Two side links and two pins form a frame that guides the bucket linkage of a model excavator. The pins tie the links together and serve as pivots.

- Links: 4 mm steel plates with 5.00 mm reamed holes, inner faces 35 mm apart. They must stay parallel and turn with the pins.
- Between them, bronze bushes of 6 mm bore run on the pin. One pin turns in the stick. The other carries a cylinder's eye in the middle, 10 mm wide, and a forked link with bushes from 7.3 to 17.3 mm on each side.
- Worst load: the cylinder pushes 616 N at the end of its stroke. The fork takes about 340 N of it and the two side links about 410 N together, at an angle to each other.
- Nothing may stand out beyond the links.
- Sand and water; 240 a year.

The pin has to be a running surface in the middle and a rigid joint at its ends, so I step it. The middle is 5.95 mm in diameter and 35 mm long, which sets the distance between the links and runs in the 6 mm bushes. The ends are 5.03 mm in diameter and 4 mm long. They press into the 5.00 mm holes, finish flush, and need no screw or clip.

With the loads as given, bending at the middle comes to about 4.3 N m, or 210 MPa. Drawn 303 bar carries that. It also turns well and doesn't rust in the bushes. At the step, 205 N acts only 2 mm out, and the stress is about 33 MPa.

I turn only the ends on bright bar and then grind the pin. Chamfers of 0.3 mm start the ends in the links.

The part in CadQuery (millimetres):

```python
"""Link pin."""

import cadquery as cq

RUN = 0.05  # running play, taken off the shaft
TIGHT = 0.03  # press fit, added to the shaft
LEAD_IN = 0.3
PIN = 6
PIN_END = 5
LINK_IN = 17.5
LINK_T = 4

length = 2 * LINK_IN
end = PIN_END + TIGHT
end_length = LINK_T

half = [
    (end / 2 - LEAD_IN, length / 2 + end_length),
    (end / 2, length / 2 + end_length - LEAD_IN),
    (end / 2, length / 2),
    ((PIN - RUN) / 2 - 0.15, length / 2),
    ((PIN - RUN) / 2, length / 2 - 0.15),
]
pin = (
    cq.Workplane("XZ")
    .polyline([(0, -half[0][1]), *((r, -z) for r, z in half), *reversed(half), (0, half[0][1])])
    .close()
    .revolve(360, (0, 0, 0), (0, 1, 0))
)

result = pin
```
